- This piece softens the first touch when a robot's turret runs into its end stop.
- It sits round a steel core 23.9 mm wide, 15.9 mm high and 12 mm long, with 4 mm corners. The core's middle is the datum.
- Behind it is a steel foot 32 mm wide and 17 mm high; in front, a 24 mm round washer on the core's end.
- The core points outward from the waist axis, at 162.5 to 174.5 mm radius. The base's drum, 160 mm in radius, passes behind the lower edge.
- The fixed lug stands diametrically opposite at zero. Its flank is about 7.5 mm off its own centre line at this radius. Its inner face is at 162.5 mm radius, and its top is 2 mm above the core's middle.
- First touch must come after 170° of turn and before 172°, both ways.
- Peak push 6.9 kN; the steel core may take it once the cushion is squeezed.
- Grease and weld fume about. 200 needed yearly.

The stop angle sets the width. With flanks 20 mm from the middle, rubber and lug take up about 9.3° of the half turn, so they touch at 170.7°. That leaves 8 mm of rubber on each side of the core.

At 6.9 kN this rubber would be squeezed nearly flat, and the core would take the load. As drawn, the foot gets there first: its corners, 16 mm from the middle, reach 163.3 mm radius, 0.8 mm past the lug's inner face, and strike its edge when only 4 mm of rubber is squeezed. Before the stop is made, that face must be turned back to 164 mm radius. The buffer only has to soften the start, and is replaced after a hard hit.

The height is 28 mm, which puts 6 mm above and below the core. The round washer overlaps the rubber there and keeps it on, so no glue is needed. Corners of 11 mm radius leave no points to tear.

NBR stands grease. The piece is one outline with one window, so it is cut by water jet from 12 mm sheet; a laser would char rubber this thick. The sheet's thickness equals the core's length, and the washer closes on both. The window is cut to the core's size.

CAD program (build123d, mm):

```python
"""Dog buffer. The origin is on the waist axis at floor level, z up; the core's middle lies at (0, -168.5, 173), and the core points to -Y."""

import math
from typing import NamedTuple
from build123d import *

AT_BASE = Location()
DRAFT = 1.5  # on castings
SLIP = 0.04  # a spigot is this much under its bore
RELIEF = 0.3  # under a face that must not seat
ORIGIN = (0, 0)


class Holes(NamedTuple):
    axis: str
    at: list
    start: float
    end: float
    d: float
    kind: str = "drill"  # or "ream", "tap"
    through: bool = True
    sink: tuple = ()  # counterbore: diameter, depth
    pitch: float = 0

    @property
    def way(self):
        """The way out of the hole's mouth."""
        return 1 if self.start > self.end else -1

    @property
    def seat(self):
        """Where a screw's head bears."""
        return self.start - self.way * (self.sink[1] if self.sink else 0)


class Pocket(NamedTuple):
    axis: str
    outline: list
    start: float
    end: float
    lead: float = 0  # chamfer of the mouth
    fit: bool = False  # bored to H7


def rounded(a0, a1, b0, b1, r):
    return [(a0 + r, b0 + r, r), (a1 - r, b0 + r, r), (a1 - r, b1 - r, r), (a0 + r, b1 - r, r)]


def grown(outline, by):
    return [(a, b, r + by) for a, b, r in outline]


def polar(r, angle, spot=ORIGIN):
    return spot[0] + r * math.cos(math.radians(angle)), spot[1] + r * math.sin(math.radians(angle))


def point(axis, spot, w):
    a, b = spot
    return Vector({"X": (w, a, b), "Y": (a, w, b), "Z": (a, b, w)}[axis])


def along(axis, spot, w, way=1, spin=0):
    """The place of a piece whose own z runs along the axis."""
    return Location(Plane(point(axis, spot, w), point(axis, (1, 0), 0), point(axis, ORIGIN, way))) * Rot(0, 0, spin)


def band(axis, outline, w):
    """The face inside an outline."""
    if len(outline) == 1:
        return Face(Wire.make_circle(outline[0][2], Plane(along(axis, outline[0][:2], w))))
    pairs = list(zip(outline, outline[1:] + outline[:1]))
    normals = [math.degrees(math.atan2(q[1] - p[1], q[0] - p[0]) - math.acos((p[2] - q[2]) / math.dist(p[:2], q[:2]))) for p, q in pairs]
    edges = []
    for (p, q), before, after in zip(pairs, normals[-1:] + normals, normals):
        turn = (after - before) % 360
        edges.append(Edge.make_three_point_arc(*(point(axis, polar(p[2], before + turn * k / 2, p), w) for k in range(3))))
        edges.append(Edge.make_line(*(point(axis, polar(c[2], after, c), w) for c in (p, q))))
    return Face(Wire(edges))


def prism(axis, outline, start, end):
    return Solid.extrude(band(axis, outline, start), point(axis, ORIGIN, end - start))


def drafted(axis, outline, start, end, edge=0, draft=DRAFT):
    """A prism that narrows toward its end, with a rounded edge there."""
    face, way = band(axis, outline, start), point(axis, ORIGIN, end - start)
    solid = Solid.extrude_taper(face if face.normal_at().dot(way) > 0 else -face, way, draft)
    return solid.fillet(edge, max(solid.faces(), key=lambda f: f.center().dot(way)).edges()) if edge else solid


def spun(profile, place=AT_BASE):
    """A solid of revolution from points (diameter, z); a third number rounds that corner."""
    face = Face(Wire.make_polygon([(p[0] / 2, 0, p[1]) for p in profile]))
    for d, z, r in (p for p in profile if len(p) == 3):
        face = face.fillet_2d(r, [face.vertices().sort_by_distance((d / 2, 0, z))[0]])
    return Solid.revolve(face, 360, Axis.Z).moved(place)


def hole_profile(h):
    """Threads are plain at the major diameter; a blind one is drilled three pitches deeper."""
    depth, mouth = abs(h.end - h.start), [(h.sink[0], 0), (h.sink[0], -h.sink[1]), (h.d, -h.sink[1])] if h.sink else [(h.d, 0)]
    if h.through:
        return [(0, 0), *mouth, (h.d, -depth), (0, -depth)]
    core, floor = h.d - h.pitch, depth + 3 * h.pitch + (h.kind == "ream")
    return [(0, 0), *mouth, *([(h.d, -depth)] if h.pitch else []), *([(core, -depth)] if h.pitch else []), (core, -floor), (0, -floor - 0.3 * core)]


def room(feature):
    """The solids that a feature takes away."""
    f = feature
    if isinstance(f, Holes):
        return [spun(hole_profile(f), along(f.axis, spot, f.start, f.way)) for spot in f.at]
    if f.lead and len(f.outline) > 1:
        return [prism(f.axis, f.outline, f.start, f.end), drafted(f.axis, grown(f.outline, f.lead), f.start, f.start + math.copysign(f.lead, f.end - f.start), draft=45)]
    if f.lead:
        d, depth, place = 2 * f.outline[0][2], abs(f.end - f.start), along(f.axis, f.outline[0][:2], f.start, 1 if f.start > f.end else -1)
        return [spun([(0, 0), (d + 2 * f.lead, 0), (d, -f.lead), (d, -depth), (0, -depth)], place)]
    return [prism(f.axis, f.outline, f.start, f.end)]


def cut(*features):
    """Takes holes and pockets out of the piece that is being built."""
    for feature in features:
        add(room(feature), mode=Mode.SUBTRACT)


def plate(blank, *features):
    """A flat piece: its outline, and what is cut out of it."""
    with BuildPart() as piece:
        extrude(band(blank.axis, blank.outline, blank.start), abs(blank.end - blank.start), dir=point(blank.axis, ORIGIN, blank.end - blank.start).normalized())
        cut(*features)
    return piece.part


BASE_D = 320
DECK_Z = 165  # the turret's underside
DOG_Z, DOG_Y, DOG_HALF = DECK_Z + 8, -BASE_D / 2 + 1.5, 12
DOG_SLOT = Pocket("Y", rounded(-DOG_HALF, DOG_HALF, DECK_Z - 8, DOG_Z + 8, 4), DOG_Y, DOG_Y + 6)  # takes the blow off the screw
DOG_KEY = Pocket("Y", grown(rounded(-DOG_HALF, DOG_HALF, DECK_Z, DOG_Z + 8, 4), -SLIP), DOG_SLOT.end, DOG_Y - RELIEF)  # the dog seats on the slot's floor alone
DOG_FOOT = Pocket("Y", rounded(-16, 16, DECK_Z - 0.5, DOG_Z + 8.5, 5), DOG_KEY.end, DOG_Y - 4)
DOG = DOG_KEY._replace(start=DOG_FOOT.end, end=DOG_FOOT.end - 12)
DOG_BUFFER = DOG._replace(outline=rounded(-20, 20, DOG_Z - 14, DOG_Z + 14, 11))  # meets the base's lug at 170.7 degrees

result = plate(DOG_BUFFER, DOG)
```
